Someone loads flat cartons beside a packing machine while its arm swings inside. This panel closes the bay between them. The datum is the frame's left face at floor level, seen from the front, with x to the right and z up.

- Frame behind it: a skirt at z 108–235 and a top rail at z 1,287–1,325. The frame's upper left corner slopes from (0, 1,177) to (148, 1,325).
- To the right, a post begins at x 1,020.
- M6 threads in the frame at x 220, 600 and 980, at z 210 and 1,306.
- It carries a stop button box: two M5 screws at (856, 1,136) and (856, 1,224), and a thin cable at (850, 1,180).
- People may lean a hand on it; moving links come to 100 mm inside.
- Removed for service. Wiped with wet cloths.
- 25 a year.

The panel is a cover, so mass and flatness matter more than strength. One flat sheet of 1.52 mm 304 weighs about 14 kg, which two people can lift off. It will give under a hand, but the links are 100 mm away.

It is laser-cut to 1,011 × 1,128 mm, from x 8 to 1,019 and from z 190 to 1,318. The edges lie inside the frame's outline, so nothing catches a sleeve. A 144 mm bevel follows the sloped corner.

Six 6.6 mm holes take the M6 screws. The sheet is too thin to thread for the stop box, so two 7.1 mm holes take M5 rivet nuts. A 16 mm hole passes the cable behind the box, where it can't be seen or pulled. A bare laser-cut edge would chafe the cable whenever the sheet gives. So both rims of this hole are rounded by 0.5 mm, and a rubber sleeve, at most 14 mm across, is tied on the cable where it passes through. That leaves 1 mm all round. A grommet's lip would hold the box off the sheet.

All holes are cut in the same run as the outline, so nothing has to be bent or drilled. Only the cable hole's rims are rounded afterwards, by hand.

The model, in CadQuery:

```python
"""Rear panel, drawn about its own middle: the origin lies 513.5 mm right of the frame's left face and 754 mm above the floor."""

import cadquery as cq

SIDES = (-1, 1)
CLEARANCE = 6.6  # for M6
RIVET_NUT = 7.1  # for M5
GAUGE_16 = 1.52
TUBE = 38.1
HEIGHT, KNEE = 1325, 148
LANE_X = 1020

# the panel's edges, from the frame's left face and from the floor
x0, x1 = 8, LANE_X - 1
z0, z1 = 190, HEIGHT - 7
mid_x, mid_z = (x0 + x1) / 2, (z0 + z1) / 2

REAR_SCREWS = [(x - mid_x, z - mid_z) for x in (220, 600, 980) for z in (210, HEIGHT - TUBE / 2)]
STOP_BOX = (850 - mid_x, 1180 - mid_z)  # for the loader of the magazine
STOP_SCREWS = [(STOP_BOX[0] + 6, STOP_BOX[1] + side * 44) for side in SIDES]

panel = (
    cq.Workplane("XY")
    .box(x1 - x0, GAUGE_16, z1 - z0)
    .edges("|Y and <X and >Z")
    .chamfer(KNEE - 4)
    .faces("<Y")
    .workplane(origin=(0, 0, 0))
    .pushPoints(REAR_SCREWS)
    .hole(CLEARANCE)
    .pushPoints(STOP_SCREWS)
    .hole(RIVET_NUT)
    .pushPoints([STOP_BOX])
    .hole(16)
)
# the rims of the cable's hole are rounded, and the cable has a rubber sleeve there, against chafing
panel = panel.edges("%CIRCLE").edges(cq.selectors.RadiusNthSelector(-1)).fillet(0.5)

result = panel
```
